On a waiter robot's right side, this part joins the hand to two trays and carries an exit switch.

Datum: floor between the drive wheels; x forward, y left, z up (mm).

- Hand: a steel plate, top at z = 963, with 5.5 holes at (273.3, -162.5) and (333.0, -156.3), reached from below.
- Upper tray: flat underside at z = 983, x = 166 to 422, out to y = -178. It rests on this part.
- Lower tray: its rim's underside is at z = 800, 12 wide, out to y = -182, x = 190 to 460. Silicone bonds both trays to this part, and keeps the lower one from tipping.
- Switch box, 46 x 76, outside: centre x = 273, z = 936, top leaning back 18 degrees. M3 threads 30 above and below its centre, a 13 lead hole 16 below it.
- Load: this side's half of the dishes, 30 N on the upper tray and 20 N on the lower, and a guest's 100 N on the lower tray's front corner.
- Visible, white, wiped daily.
- 200 a year.

One piece of 2 mm sheet, cut by laser and bent twice, reaches all four neighbours. The web stands at y = -184, 2 mm outside the lower tray's rim.

At the top a flange 42 mm wide turns inward under the upper tray. It holds two M5 clinch standoffs in 7.1 mm holes, which bridge the 20 mm down to the hand. At the foot a 14 mm flange carries the lower rim over 10 mm.

Between them the web is a strip 60 mm wide that leans 18 degrees with the switch and frames its box. It flares into the flanges with 18 mm radii.

The foot ends in an angle section 10 mm high. The corner load puts about 145 N on its tip, 39 mm from the flare: 145 x 39 / 49 = 115 MPa, half of S235's yield. The top flange takes some 340 N at its front standoff, 26 mm from the bend. That comes near yield, so it is to be load tested. Powder coating gives the white, wipeable face.

The model, in build123d:

```python
"""Right tray bracket."""

import math
from functools import cache
from build123d import *

CUT = Mode.SUBTRACT
FAR = 2000
CLEAR = {3: 3.4, 4: 4.5, 5: 5.5, 6: 6.6, 8: 8.2}  # holes that screws pass through
SHOULDER_X, SHOULDER_Y, SHOULDER_Z = 11, 173, 1204
ARM_TOE = 6  # the forearm points inward


def prism(outline, plane, start=0, end=FAR):
    return Solid.extrude(plane.offset(start) * outline, plane.z_dir * (end - start))


def rod(d, start, end, plane=Plane.XY, mode=Mode.ADD):
    """A cylinder along the plane's normal between two heights."""
    add(Solid.make_cylinder(d / 2, abs(end - start), plane.offset(min(start, end))), mode=mode)


def across(x=0, y=0, z=0, way=(1, 0, 0)):
    return Plane((x, y, z), z_dir=way)


arm_place = lambda side: Location((SHOULDER_X, side * SHOULDER_Y, SHOULDER_Z), (0, 0, -side * ARM_TOE))
HAND_POSTS = (262, 322)
HAND_POST_Y = 17
UPPER_TRAY, UPPER_TRAY_AT = (308, 410, 17), (294, 0, 1000)  # long, wide, deep; the middle of the rim's underside
LOWER_TRAY_AT = (325, 0, 800)
BRACKET_Y, BRACKET_T, BRACKET_BEND = 184, 2, 2  # the web's inner face; sheet; inside radius
BRACKET_TOP = UPPER_TRAY_AT[2] - UPPER_TRAY[2]
BRACKET_FOOT = LOWER_TRAY_AT[2] - BRACKET_T
TOP_BAR, FOOT_BAR = (200, 403, 12, 42), (206, 398, 10, 14)  # from x, to x, height, width of the flange
WEB_X, WEB_Z, WEB_WIDE, WEB_LEAN, WEB_FLARE = 273, 936, 60, 18, 18  # the exit switch sits on this point
EXIT_SCREW = 30
EXIT_LEAD = -16
EXIT_LEAD_D = 13
POST_HOLE = 7.1  # for a clinch standoff M5
hand_post = lambda side, x: (arm_place(side) * Pos(x, side * HAND_POST_Y, 0)).position
web_point = lambda rise: (WEB_X - rise * math.sin(math.radians(WEB_LEAN)), WEB_Z + rise * math.cos(math.radians(WEB_LEAN)))


def bracket_web():
    """The flat part between the two bends, on x and z."""
    low, high = BRACKET_FOOT + BRACKET_T + BRACKET_BEND, BRACKET_TOP - BRACKET_T - BRACKET_BEND
    foot, top = BRACKET_FOOT + FOOT_BAR[2], BRACKET_TOP - TOP_BAR[2]
    edge = lambda z, side: (WEB_X - (z - WEB_Z) * math.tan(math.radians(WEB_LEAN)) + side * WEB_WIDE / 2 / math.cos(math.radians(WEB_LEAN)), z)
    with BuildSketch(mode=Mode.PRIVATE) as web:
        Polygon((FOOT_BAR[0], low), (FOOT_BAR[1], low), (FOOT_BAR[1], foot), edge(foot, 1), edge(top, 1), (TOP_BAR[1], top), (TOP_BAR[1], high), (TOP_BAR[0], high), (TOP_BAR[0], top),
                edge(top, -1), edge(foot, -1), (FOOT_BAR[0], foot), align=None)
        corners = [v for v in web.vertices() if low + 1 < v.Y < high - 1]
        fillet([v for v in corners if abs(v.X - edge(v.Y, 0)[0]) < WEB_WIDE], WEB_FLARE)
        fillet([v for v in web.vertices() if low + 1 < v.Y < high - 1 and v.X in (*TOP_BAR[:2], *FOOT_BAR[:2])], 3)
        with Locations(web_point(EXIT_SCREW), web_point(-EXIT_SCREW)):
            Circle(CLEAR[3] / 2, mode=CUT)
        with Locations(web_point(EXIT_LEAD)):
            Circle(EXIT_LEAD_D / 2, mode=CUT)
    return web.sketch


def folded(points, thickness, radius):
    """The section of a strip bent along a line through the middle of the sheet."""
    path = Wire.make_polygon(points, close=False)
    path = path.fillet_2d(radius + thickness / 2, [v for v in path.vertices() if all(math.dist(tuple(v)[:2], points[end]) > 1e-6 for end in (0, -1))])
    sides = [path.offset_2d(thickness / 2, side=side, closed=False) for side in (Side.LEFT, Side.RIGHT)]
    ends = [Edge.make_line(*(min(side.vertices(), key=lambda v: math.dist(tuple(v)[:2], points[end])) for side in sides)) for end in (0, -1)]
    return Face(Wire([*sides[0].edges(), *sides[1].edges(), *ends]))


@cache
def tray_bracket():
    """The left one."""
    middle, outside, leg = BRACKET_Y + BRACKET_T / 2, BRACKET_Y + BRACKET_T, BRACKET_T / 2 + BRACKET_BEND + 1
    with BuildPart() as bracket:
        add(prism(bracket_web().face(), Plane.XZ, -outside, -BRACKET_Y))
        for (start, end, _, flange), z, way in ((TOP_BAR, BRACKET_TOP - BRACKET_T / 2, -1), (FOOT_BAR, BRACKET_FOOT + BRACKET_T / 2, 1)):
            add(prism(folded([(outside - flange, z), (middle, z), (middle, z + way * leg)], BRACKET_T, BRACKET_BEND), Plane.YZ, start, end))
        for x in HAND_POSTS:
            rod(POST_HOLE, BRACKET_TOP - 5, BRACKET_TOP, across(*tuple(hand_post(1, x))[:2], 0, (0, 0, 1)), CUT)
    return bracket.part


with BuildPart() as bracket:
    add(mirror(tray_bracket(), Plane.XZ, mode=Mode.PRIVATE))

result = bracket.part
```
